Behind the suction mouth of a floor robot, a soft strip keeps dirt from slipping past before the air lifts it. Heights are from the floor.

- The suction mouth is 67 mm wide.
- Floor plate: z = 7 to 8.6, with a slot 1.6 × 80.3 mm through which the strip hangs.
- A rigid rib, 1.3 mm wide and 76 mm long, lies above the slot's middle with its edge at z = 9.9. It must grip the strip.
- Neighbours beside the strip, above and below the plate, leave at least 3.5 mm free on either side of the middle, with one exception: the front edge of a soft mop hangs 3 mm behind the middle, at z = 2 to 4.
- It must give way at tile joints and crumbs, and add no drag on a flat floor, since the drive pulls only 1.6 N.
- Fitted from above, no glue.
- 100,000 a year.

The section is the same from end to end, so an extruded TPE profile cut to 80 mm does the job without a mould.

It is a T. The head is 5 mm wide and 1.5 mm thick, too wide to fall through the slot and narrow enough for the walls. It fills the height from 8.6 to 10.1 mm, so the rib sinks 0.2 mm into it and grips.

The blade is 1.3 mm thick at the head, an easy fit in the 1.6 mm slot, and thins to 0.9 mm at the tip. It hangs free for 6.7 mm under the plate, so it bends easily.

The tip stops 0.3 mm above a flat floor. It touches nothing there and costs no pull, yet it holds back crumbs thicker than the gap, unless they wedge and bend it. Finer dust can slip under. At 80 mm it overlaps the mouth by 6.5 mm at each end.

The model, in CadQuery:

```python
"""Scraper."""

import cadquery as cq

WALL = 1.5  # thickness of the head
BASE_Z, BASE_WALL = 7, 1.6  # underside
SCRAPER = (1.3, 80, 0.3)
SCRAPER_HEAD_W = 5
SCRAPER_Z = 0.3
FLOOR_Z = BASE_Z + BASE_WALL


def scraper_section():
    blade, head, top = SCRAPER[0] / 2, SCRAPER_HEAD_W / 2, FLOOR_Z + WALL
    side = [(blade - 0.2, SCRAPER_Z), (blade, FLOOR_Z), (head, FLOOR_Z), (head, top)]
    return side + [(-x, z) for x, z in side[::-1]]


scraper = (
    cq.Workplane("XZ")
    .polyline(scraper_section())
    .close()
    .extrude(SCRAPER[1] / 2, both=True)
)

result = scraper
```
